Room air cools a centrifuge's rotor. It collects inside the lid and must drop on to the middle of the rotor, not spread under the lid. Design the piece under the lid that does this.

Datum: rotor axis, z up from the underside of the lid's 1.5 mm steel plate. The plate has a 35 mm hole on the axis and 3.4 mm holes at 85 mm radius, at 30, 150 and 270 degrees. A foam seal surrounds the piece from radius 90.7. With the lid shut, the piece dips through a deck opening of 92 mm radius, between z −4 and −8. The lid swings about an axis 127 mm behind the rotor's and 13 mm up.

Below, the rotor's knob (radius 26) reaches z −32 and its cover (radius 68.5) z −42. The rotor runs at 15,000 rpm. Users see this face whenever the lid is open, and wipe it. We build 3,000 a year.

The piece is a shallow dish with a throat, injection moulded in white ABS with walls of 2.5 mm. A smooth, wipeable face that closes against the plate suits moulding, and the shape opens straight, with no slides.

The 35 mm throat meets the plate's hole, so air can only go down the middle. The floor lies at z −8 over the knob and at −17.5 near the edge, which leaves 24 mm above the knob and about 34 mm above the cover.

The rim is 90.5 mm in radius at the plate and narrows to about 89 mm at the bottom. This matters in the swing: the lower front edge moves forward as the lid rises. A straight wall would pass the deck opening with 0.1 mm to spare; the taper leaves more than 1.5 mm. It also serves as draft.

Three bosses inside take 2.9 mm tapping screws through the plate. Their pilots are 12 mm deep and blind, so the visible face stays closed.

The model, in CadQuery:

```python
"""Air guide."""

import math

import cadquery as cq

LID_WALL = 2.5
GUIDE_R, GUIDE_H, GUIDE_DISH, GUIDE_HOLE_R = 90.5, 17.5, 8, 17.5
GUIDE_SCREWS = [
    (85 * math.cos(math.radians(120 * k + 270)), 85 * math.sin(math.radians(120 * k + 270)))
    for k in range(3)
]


def rounded(points):
    """A polygon as a sketch; a third number rounds that corner."""
    outline = cq.Sketch().polygon([p[:2] for p in [*points, points[0]]])
    for x, y, r in (p for p in points if len(p) > 2):
        outline = outline.reset().vertices(cq.selectors.NearestToPointSelector((x, y, 0))).fillet(r)
    return outline.reset()


def turned(points):
    """A body of revolution about z from its (r, z) outline."""
    return cq.Workplane("XZ").placeSketch(rounded(points)).revolve(360, (0, 0, 0), (0, 1, 0))


r, h, w, hole = GUIDE_R, GUIDE_H, LID_WALL, GUIDE_HOLE_R
guide = turned([
    (r, 0), (r - 0.3, -7.5), (r - 1.3, -8.5), (r - 1.6, -h, 4), (82, -h, 6), (62, -GUIDE_DISH, 20), (hole + 0.2, -GUIDE_DISH, 4), (hole, 0),
    (hole + w, 0), (hole + w + 0.2, w - GUIDE_DISH, 1.5), (62.5, w - GUIDE_DISH, 22), (82.5, w - h, 3.5), (r - 1.6 - w, w - h, 1.5), (r - w - 0.5, 0),
])
boss = turned([(1.15, 0), (2.9, 0), (3.1, -15.5), (0, -15.5), (0, -12), (1.05, -12)])
for x, y in GUIDE_SCREWS:
    guide = guide.union(boss.translate((x, y, 0)))

result = guide
```
